Test tubes and flasks stand on this floor while a rack shakes them in warm water. The floor can be moved to three heights, to suit short and long vessels.

Datum: the middle of the floor's standing surface.
- Rack: two side walls with inner faces 200 mm apart and 186 mm long. At each height they have 3.4 mm holes for M3 screws from outside, 75 mm either side of the middle and 7 mm below the standing surface.
- At the lowest height the walls start to lean inward 14 mm below the surface.
- Two grids of springs, fixed between the walls, hold the tubes upright, so the floor slides in from an open end of the rack. At the top height the springs of the lower grid lie 12.4 mm below the surface. At the middle height that grid's frame ends 4 mm above the surface.
- Tubes: 16.5 mm across, 9 across the rack's width and 8 along its length, at 20 mm pitch, centred. Each must be supported under its middle.
- Flasks: 64 to 105 mm across, flat-bottomed.

Vessels weigh up to 25 N in all. Water has to pass through the floor and run off when the rack is lifted out. It sits in water up to 80 °C and is wiped with 70% ethanol. We need 300 a year.

Flasks want a flat surface, tubes want metal under them, and water wants holes. The positions of the holes settle all three.

There are 90 holes, 9 mm across, at 20 mm pitch, at the corners of the tubes' squares. A tube's centre is 14.1 mm from the nearest hole's centre, so the metal reaches 9.6 mm out from the tube's middle. The tube's own radius is 8.25 mm, so it never stands over a hole. Together the holes open about 5,700 mm² for the water.

The floor is a 1 mm sheet of stainless 304, laser-cut, folded and passivated. Its four rims turn down by 12 mm. They stiffen the sheet, and leave no tray to hold water. At the lowest height they end 2 mm above the point where the walls lean inward. At the top height they pass 0.4 mm above the lower grid's springs as the floor slides in. The rims stop short of each other at the corners, so the bends don't collide.

The two side rims have 4.2 mm holes for pressed-in M3 nuts, so changing the height takes only four screws from outside.

The floor is 199.5 mm wide over the side rims. At 200 mm it would be just as wide as the space between the walls, with no play to slide in, and might jam. The screws close the 0.25 mm on each side.

The part in build123d (millimetres):

```python
"""Rack floor."""

from build123d import *

T = 1
PLATE = 3
RACK_W = 200
FLOOR_PLAY = 0.5  # between the rack's walls, so that the floor slides in
RACK_L = 186
TRAY_RIM = 12
FLOOR_PITCH = 150
FLOOR_HOLE = -7
PITCH = 20
LONG_SPRINGS = 10
CROSS_SPRINGS = 9
UP = (0, 0, 1)


def fold(plane, points, t, start, end, radius=None):
    """Adds a bent strip: one face follows the points, the metal lies to their left, the bends are one thickness inside."""
    r, near = radius or t, [Vector(point) for point in points]
    lefts = [Vector(UP).cross(b - a).normalized() for a, b in zip(near, near[1:])]
    corners = list(zip(near, lefts[:1] + lefts, lefts + lefts[-1:]))
    far = [point + (before + after) * t / (1 + before.dot(after)) for point, before, after in corners]
    with BuildSketch(plane.offset(start)) as strip:
        Polygon(*near, *far[::-1], align=None)
        for (point, before, after), opposite in zip(corners[1:-1], far[1:]):
            outside, inside = (point, opposite) if before.cross(after).Z > 0 else (opposite, point)
            fillet(strip.vertices().sort_by_distance(inside)[0], r)
            fillet(strip.vertices().sort_by_distance(outside)[0], r + t)
    extrude(strip.sketch, amount=end - start)


def bore(plane, points, d, depth=PLATE):
    """Cuts round holes to that depth on both sides of the plane."""
    with Locations(plane), Locations(*points):
        Cylinder(d / 2, 2 * depth, mode=Mode.SUBTRACT)


def row(count, pitch):
    return [(i - (count - 1) / 2) * pitch for i in range(count)]


def tray():
    """Adds the plate with its four rims turned down."""
    x, y = (RACK_W - FLOOR_PLAY) / 2, RACK_L / 2
    fold(Plane.XZ, [(x, -TRAY_RIM), (x, 0), (-x, 0), (-x, -TRAY_RIM)], T, 2 * T - y, y - 2 * T)
    fold(Plane.YZ, [(y, -TRAY_RIM), (y, 0), (-y, 0), (-y, -TRAY_RIM)], T, 2 * T - x, x - 2 * T)


LONG_XS, CROSS_YS = row(LONG_SPRINGS, PITCH), row(CROSS_SPRINGS, PITCH)

with BuildPart() as floor:  # pierced at the corners of the tubes' squares, so that each tube stands on metal
    tray()
    bore(Plane.XY, [(x, y) for x in LONG_XS for y in CROSS_YS], 9)
    bore(Plane.YZ, [(y, FLOOR_HOLE) for y in row(2, FLOOR_PITCH)], 4.2, RACK_W)

result = floor.part
```
